A wind rotor's central tube stands on a generator casing that turns with it, and this piece joins the two. Zero is the casing's top face: 92 mm across, with a 54 mm bore, six M8 threads on a 76 circle and an O-ring between 58 and 63.4 mm across. A fixed shaft ends 4.9 below that face. The tube is 30 mm outside; its end stands 3 above the face, it has a 6 mm cross hole at 26, and it is bonded in with retaining compound. Another hub on the tube begins at 43. Wind pushes with 140 N at 363 mm height, the rotor weighs about 9 kg, and a brake holds it with 7 N m. It works in rain. Two are made each year.

The load is a bending moment: 140 × 0.363 = 51 N m at the face. Spread over six screws on the 76 circle, the worst one sees 4 × 51 / (6 × 0.076) = 450 N, so a 7 mm flange in 6061 is ample.

The tube needs a long grip. The boss rises to 41 mm, just under the next hub, and gives a socket 38 deep, bored 30.1, with 7 mm of wall around it. The retaining compound fills the 0.1 of play; left dry, the tube could lean by 0.1 / 38 × 360, or about 1 mm, at the height where the wind pushes. A cross hole takes a 6 mm pin for torque and lift. The foot of the boss widens to 50 mm, which still leaves room for the screw heads.

The socket has a solid floor, so water that runs down inside the tube cannot reach the generator. The flange closes on the O-ring outside. A spigot of 53.96 mm centres the hub in the casing; at 2.5 mm long it stays 2.4 clear of the fixed shaft. All of it is turned from bar.

The model, in build123d:

```python
"""Rotor hub."""

import math
from build123d import *

CLEAR = {3: 3.4, 4: 4.5, 5: 5.5, 6: 6.6, 8: 9, 10: 11}
BREAK = 0.5  # lead-in on turned edges
CASE_BOSS = 92
CASE_TOP_Z = 563
BEARING_SHOULDER = 54
ROTOR_PCD, ROTOR_FLANGE_T, HUB_BOSS, ROTOR_HUB_H, SOCKET_FLOOR = 76, 7, 44, 41, 3
TUBE_D = 30
PIN_D = 6
ARM_HUB_T = 8
ARM_HUB_BOSS_H = 18
ARM_Z = 632
PIN_Z = (CASE_TOP_Z + 26, ARM_Z - ARM_HUB_T - ARM_HUB_BOSS_H / 2)


def polar(r, angle):
    return r * math.cos(math.radians(angle)), r * math.sin(math.radians(angle))


def circle_of(pcd, count, start=0):
    return [polar(pcd / 2, start + 360 * k / count) for k in range(count)]


def frame(origin, z_dir, x_dir=None):
    return Location(Plane(origin=origin, z_dir=z_dir, x_dir=x_dir))


def broken(outline, size=BREAK):
    """A half section of (diameter, z) corners, anticlockwise, with its outside corners chamfered."""
    points = []
    for k, (d, z) in enumerate(outline):
        a, b, c = (Vector(p[0] / 2, p[1]) for p in (outline[k - 1], (d, z), outline[(k + 1) % len(outline)]))
        u, v = (b - a).normalized(), (c - b).normalized()
        if d and u.cross(v).Z > 0.99 and min((b - a).length, (c - b).length) > 2 * size:
            points += [(round(2 * p.X, 3), round(p.Y, 3)) for p in (b - u * size, b + v * size)]
        else:
            points.append((d, z))
    return points


def half_section(outline):
    with BuildSketch(Plane.XZ) as section:
        Polygon(*[(d / 2, z) for d, z in outline], align=None)
    return section.sketch


ROTOR_HOLES = circle_of(ROTOR_PCD, 6)
HUB_BORE = TUBE_D + 0.1
ROTOR_HUB_OUTLINE = broken([(0, -2.5), (BEARING_SHOULDER - 0.04, -2.5), (BEARING_SHOULDER - 0.04, 0), (CASE_BOSS, 0), (CASE_BOSS, ROTOR_FLANGE_T), (HUB_BOSS + 6, ROTOR_FLANGE_T), (HUB_BOSS, ROTOR_FLANGE_T + 3), (HUB_BOSS, ROTOR_HUB_H),
                            (HUB_BORE, ROTOR_HUB_H), (HUB_BORE, SOCKET_FLOOR), (0, SOCKET_FLOOR)])


def pin_places(heights, base):
    return [frame((0, 0, z - base), (1, 0, 0)) for z in heights]


with BuildPart() as hub:
    revolve(half_section(ROTOR_HUB_OUTLINE), Axis.Z)
    with Locations(*ROTOR_HOLES):
        Hole(CLEAR[8] / 2, ROTOR_FLANGE_T + 1)
    with Locations(*pin_places(PIN_Z[:1], CASE_TOP_Z)):
        Hole(PIN_D / 2, HUB_BOSS)

result = hub.part
```
